- Job: a skirt round the base of a wheeled robot. It catches the robot when it leans, keeps toes from the wheels and carries a safety edge.
- Datum: the floor and the robot's vertical axis. Angles run from its left side towards its front.
- Base plate: steel disc, 603 mm across, top face 103 mm up. The part joins its rim, which is cut away beside each tyre, from 84 to 240 mm ahead of the axis.
- Body shell: lies on the part's outside from 41 mm up. Ten M5 screws enter from outside, 82 mm up, at 10, 50, 90, 130 and 170 degrees and again half a turn on; no hand reaches behind them.
- Safety edge: taped on outside, 14 to 39 mm up. Its 7 mm lead enters at 4 degrees, 26.5 mm up.
- Tyres touch the floor 162 mm ahead of the axis and reach 176 mm sideways.
- It must pass 10 mm sills and, driving forwards, the foot of a 5 degree ramp.
- Load: up to 32 kg on one spot of the lower edge.
- 12 a year.

The lower edge decides the part. It has to be low enough to catch a lean early, yet clear the floor's obstacles. Its front stands 141 mm ahead of the tyres, and 141 x tan 5 = 12.4 mm, so I set the edge 13 mm up. The 0.6 mm to spare is still to be tested, since a loaded tyre gives a little. Over a sill 3 mm are left. Sideways it touches after 13 mm in 127, a lean of about 6 degrees.

The shape is a plain ring, so a laser-cut strip of 1.9 mm S235, some 1.9 m long, is rolled and butt-welded. It runs from 13 mm up to the plate's top face, 90 mm in all, and is welded to the rim. Even if 314 N lands on 10 mm of edge, that is only 17 MPa.

Ten 6.4 mm holes take pressed-in M5 nuts, since nobody can hold a loose nut inside. One 7.5 mm hole passes the lead.

CAD program (build123d, mm):

```python
"""Apron."""

from build123d import *

SHEET_T = 1.9
PLATE_T = 3.04
CLINCH_HOLE = {4: 5.4, 5: 6.4, 6: 8.7}  # self-clinching nuts
APRON_R, APRON_GAP, BASE_Z = 303.4, 13, 100  # the gap clears a 10 mm sill and the foot of a 5 degree ramp
BASE_D = 2 * (APRON_R - SHEET_T)
BASE_TOP = BASE_Z + PLATE_T
RIM_TURNS, RIM_SCREW_Z = range(10, 180, 40), 82
BUMPER = (12, 25)
BUMPER_Z = 14
BUMPER_OUTLET = 4
OUTLET_D = 7


def at(point, z_dir, x_dir=None):
    return Plane(origin=point, z_dir=z_dir, x_dir=x_dir).location


def rod(d, z0, z1, mode=Mode.ADD):
    with Locations((0, 0, (z0 + z1) / 2)):
        Cylinder(d / 2, abs(z1 - z0), mode=mode)


def bore(d, z0, z1):
    rod(d, z0, z1, Mode.SUBTRACT)


HALVES = [Rot(0, 0, 0), Rot(0, 0, 180)]
RIM_NUTS = [half * Rot(0, 0, -turn) * at((APRON_R, 0, RIM_SCREW_Z), (1, 0, 0)) for half in HALVES for turn in RIM_TURNS]
OUTLET = Rot(0, 0, -BUMPER_OUTLET) * at((APRON_R, 0, BUMPER_Z + BUMPER[1] / 2), (1, 0, 0))

with BuildPart() as apron:
    rod(2 * APRON_R, APRON_GAP, BASE_TOP)
    bore(BASE_D, APRON_GAP, BASE_TOP)
    for d, places in ((CLINCH_HOLE[5], RIM_NUTS), (OUTLET_D + 0.5, [OUTLET])):
        with Locations(*places):
            bore(d, -2 * SHEET_T, SHEET_T)

result = apron.part
```
